- One of two side plates of a pedal crank. Together they join hub, pedal tube and pump links, and they end the pedal's swing both ways.
- Datum: the crank's axis, seen from the side with the pedal up. Angles run anticlockwise from the pump's axis, which points ahead.
- Hub: 32 mm round, passing through both plates.
- Pedal tube: 25 mm square, lying between the plates. It starts 22 mm out and runs at 120.5 degrees.
- Link pin: 10 mm, 35 mm out at -111 degrees. It loads each plate with 1.55 kN.
- Stop: a fixed 18 mm pin, 42 mm out at 0 degrees. Treading turns the crank 40 degrees anticlockwise.
- Worst load: someone stands on the pedal at the stop, 273 N·m over both plates.
- Hub and tube are 304 stainless, washed daily.
- 800 a year.

The stop sets the shape. 273 N·m at 42 mm is 6.5 kN, or 3.25 kN on each plate. A line contact would bruise, so two hollows of 9 mm radius, 40 degrees apart, fit the 18 mm pin. Each wraps 70 degrees of it, which is 8.5 mm wide square to the force: on 6 mm plate that is 3,250 / (8.5 x 6) = 64 MPa, well below the 210 MPa or so at which 304 yields. Each hollow runs out into a rounded horn, and the two horns straddle the pin. One plate thus stops the pedal both up and down, with no separate stops to set.

It is laser-cut from 304 plate, which costs nothing extra for such an outline, then tumbled and welded to hub and tube. The hub hole is 32.3 mm for an easy fit before welding. The link pin's hole is 10.2 mm, with 7 mm of steel round it.

The tail reaches 73 mm out from the axis, and so laps the tube by 51 mm. Its end is 16 mm wide on the 25 mm tube, which leaves 4.5 mm on each side for the weld.

The part in CadQuery (millimetres):

```python
"""Crank cheek."""

from math import acos, asin, atan2, cos, degrees, dist, hypot, radians, sin, sqrt
import cadquery as cq

RAIL_Z = 166
RAIL_T = 4
CUT_PLAY = 0.3  # of a cut hole round its pin
HINGE_X = 774
HALF_ARM = 375
ARM_ANGLE = 60
ARM_W = 60
ARM_END_R = 17
BEAM_FROM_HINGE = 72
RAM_EYE = (45, -48)
ROLLER_D = 40
PIVOT_X = 56
PIVOT_Z = 81
PIVOT_W = 22
CRANK_R = 35
CRANK_BACK = 21
PEDAL_SWING = 40
LINK_PIN = 10
HUB_D, CHEEK_T, CHEEK_TAIL, STOP_PIN_R, STOP_PIN_D = 32, 6, 65, 42, 18
PEDAL_ANGLE = 39


def polar(r, angle):
    return r * cos(radians(angle)), r * sin(radians(angle))


def turned(x, y, angle):
    """The point (x, y), turned about the origin."""
    c, s = polar(1, angle)
    return x * c - y * s, x * s + y * c


HINGE_Z = RAIL_Z + RAIL_T + ROLLER_D / 2
RUN_X, RISE = polar(HALF_ARM, ARM_ANGLE)
CENTRE_X = HINGE_X - RUN_X
CENTRE_Z = HINGE_Z + RISE
EYE_Y = ARM_W / 2 - ARM_END_R  # of the lift's arms, which the pump's ram raises; the lines down to RAM_TILT find the pump's tilt
EYE_X, SKEW = sqrt(HALF_ARM**2 - EYE_Y**2), degrees(asin(EYE_Y / HALF_ARM))
RAM_DX, RAM_DZ = turned(BEAM_FROM_HINGE - EYE_X + RAM_EYE[0], RAM_EYE[1], 180 - ARM_ANGLE + SKEW)
RAM_X, RAM_Z = CENTRE_X + RAM_DX, CENTRE_Z + RAM_DZ
RAM_SPAN = dist((PIVOT_X, PIVOT_Z), (RAM_X, RAM_Z))
RAM_TILT = degrees(atan2(RAM_Z - PIVOT_Z, RAM_X - PIVOT_X) + asin(PIVOT_W / RAM_SPAN))
CRANK_EYE = polar(CRANK_R, -90 - CRANK_BACK)


def belt(*spots):
    """The outline of a belt that runs anticlockwise round (x, y, r): r is negative in a hollow."""
    runs = []
    for (x0, y0, r0), (x1, y1, r1) in zip(spots, spots[1:] + spots[:1]):
        normal = atan2(y1 - y0, x1 - x0) - acos((r0 - r1) / hypot(x1 - x0, y1 - y0))
        runs.append([(x + r * cos(normal), y + r * sin(normal)) for x, y, r in ((x0, y0, r0), (x1, y1, r1))])
    outline = cq.Workplane("XY").moveTo(*runs[0][0])
    for (_, b), (c, _) in zip(runs, runs[1:] + runs[:1]):
        outline = outline.lineTo(*b).tangentArcPoint(c, relative=False)
    return outline.close()


r = STOP_PIN_D / 2  # two horns straddle the stop pin, and end the pedal's swing both ways
down = [turned(*at, -PEDAL_SWING) for at in ((STOP_PIN_R + r, -2 * r), (STOP_PIN_R, 0))]
spots = [
    (*CRANK_EYE, 12),
    (*down[0], r),
    (*down[1], -r),
    (STOP_PIN_R, 0, -r),
    (STOP_PIN_R + r, 2 * r, r),
    (*polar(CHEEK_TAIL, 180 - PEDAL_ANGLE - RAM_TILT), 8),
]

result = (
    belt(*spots)
    .moveTo(0, 0)
    .circle((HUB_D + CUT_PLAY) / 2)
    .moveTo(*CRANK_EYE)
    .circle((LINK_PIN + 0.2) / 2)
    .extrude(CHEEK_T)
)
```
